Wanted: the floor on which a wheelchair's battery pack slides in from the rear. Two a year. Positions are from the centre line and the front face of the base.

- Below it are 25 mm wide rails: front, centred at 12.5; rear, at 293; sides, at ±226. All tops are level.
- Tubes of 25.4 mm stand, with their welds, at ±226, both at 12.5 and at 323.
- The pack weighs 16 kg. Its own stiff floor, 370 wide and 305 long, reaches the front and rear rails.
- In front, slots in the pack's floor, 9 mm wide, find two fixing heads at ±140, 12.5. At the rear, M4 screws go down at ±140, 293.
- A cable clip needs an M4 hole at 196 to the right, 130 back.
- Two cable ties, 3.6 mm wide, go round the left rail at 90 and 215.
- It is wiped with disinfectant and must be light.

The pack's own floor bridges the front and rear rails, so this piece has to guide, close and tie the frame rather than carry 16 kg across the gap. A flat 1.5 mm sheet of 304 stainless is enough. It is 477 × 305.5 mm, flush with the rails' outer sides, and is laser-cut with no tooling.

Four windows of 155 × 105 mm take out 0.77 kg, nearly half the sheet. Their corners have a 15 mm radius. The front corners are notched 32 mm to clear the tubes and their welds; the rear edge stops 4.8 mm short of the rear tubes.

Six 4.1 mm holes take blind rivets. The sheet is also the template through which the welded rails are drilled, so distortion doesn't matter. On the left, two slots 6 mm wide run in 31 mm from the edge, 6 mm past the rail, so a tie can close round it. Open edges are broken 0.3 mm for hands and cables.

The part in FreeCAD (millimetres):

```python
"""Deck. It is the template through which the welded rails are drilled."""

import FreeCAD as App
import Part
from FreeCAD import Vector

SIDES = (1, -1)  # left, right
SQ = 25
SHEET = 1.5
EDGE_BREAK = 0.3  # on the open cut edges of sheets that are too large to tumble
M4_HOLE = 4.5
REAR_RAIL_Y = 293  # the rear rail's centre line
DECK_L = REAR_RAIL_Y + SQ / 2
INNER_X = 226  # uprights and inner rails
RIVET_HOLE = 4.1
DECK_RIVET_X, DECK_RIVET_Y, REAR_RIVET_X = 140, 170, 200
NOTCH = 32  # sheets clear the welds of the tubes
DECK_WINDOW, DECK_WINDOW_X, DECK_WINDOW_Y = (155, 105), 90, (90, 215)  # they save weight under the battery tray
BRAKE_TIE_Y = (215, 90)  # the brakes' leads are tied to the rails, the left one through notches in the deck
TIE_SLOT = 6
CLIP_AT = (-206, 130)
CLIP_SCREW = 10


def plate(width, length, thickness, x, y):
    """A plate centred on x, y that stands on the XY plane."""
    return Part.makeBox(width, length, thickness, Vector(x - width / 2, y - length / 2, 0))


def round_corners(shape, radius):
    upright = [e for e in shape.Edges if e.BoundBox.ZLength > SHEET / 2]
    return shape.makeFillet(radius, upright)


def notched_sheet(half_width, length, thickness, notches, holes):
    sheet = plate(2 * half_width, length, thickness, 0, length / 2)
    sheet = sheet.cut([plate(2 * NOTCH, 2 * NOTCH, thickness, x, y) for x, y in notches])
    sheet = round_corners(sheet, 2)
    return sheet.cut([Part.makeCylinder(d / 2, thickness, Vector(x, y, 0)) for d, places in holes for x, y in places])


def tie_notch(x, y):
    """A slot with a round inner end, open past the deck's edge at x."""
    r = TIE_SLOT / 2
    inner = x - SQ - TIE_SLOT + r
    outer = x + SQ
    a, b = Vector(inner, y + r, 0), Vector(inner, y - r, 0)
    c, d = Vector(outer, y - r, 0), Vector(outer, y + r, 0)
    profile = Part.Wire([
        Part.Arc(a, Vector(inner - r, y, 0), b).toShape(),
        Part.LineSegment(b, c).toShape(),
        Part.LineSegment(c, d).toShape(),
        Part.LineSegment(d, a).toShape(),
    ])
    return Part.Face(profile).extrude(Vector(0, 0, SHEET))


FRONT_RIVETS = [(s * DECK_RIVET_X, SQ / 2) for s in SIDES]
DECK_RIVETS = [(s * x, y) for x, y in ((REAR_RIVET_X, REAR_RAIL_Y), (INNER_X, DECK_RIVET_Y)) for s in SIDES]
TRAY_SCREWS = [(s * DECK_RIVET_X, REAR_RAIL_Y) for s in SIDES]
CLIP_HOLE = (CLIP_AT[0] + CLIP_SCREW, CLIP_AT[1])


def open_rims(face):
    """A sheet's outline and windows, without the round holes that heads cover."""
    return [wire for wire in face.Wires if any(isinstance(e.Curve, (Part.Line, Part.LineSegment)) for e in wire.Edges)]


def open_edges(sheet):
    flat = [face for face in sheet.Faces if face.BoundBox.ZLength < SHEET / 2]
    return [edge for face in flat for rim in open_rims(face) for edge in rim.Edges]


edge = INNER_X + SQ / 2
deck = notched_sheet(edge, DECK_L, SHEET, [(s * edge, 0) for s in SIDES], [(RIVET_HOLE, FRONT_RIVETS + DECK_RIVETS), (M4_HOLE, [*TRAY_SCREWS, CLIP_HOLE])])
windows = [round_corners(plate(*DECK_WINDOW, SHEET, s * DECK_WINDOW_X, y), 15) for s in SIDES for y in DECK_WINDOW_Y]
deck = deck.cut(windows + [tie_notch(edge, y) for y in BRAKE_TIE_Y])
deck = deck.makeChamfer(EDGE_BREAK, open_edges(deck))

result = deck
Part.show(result)
```
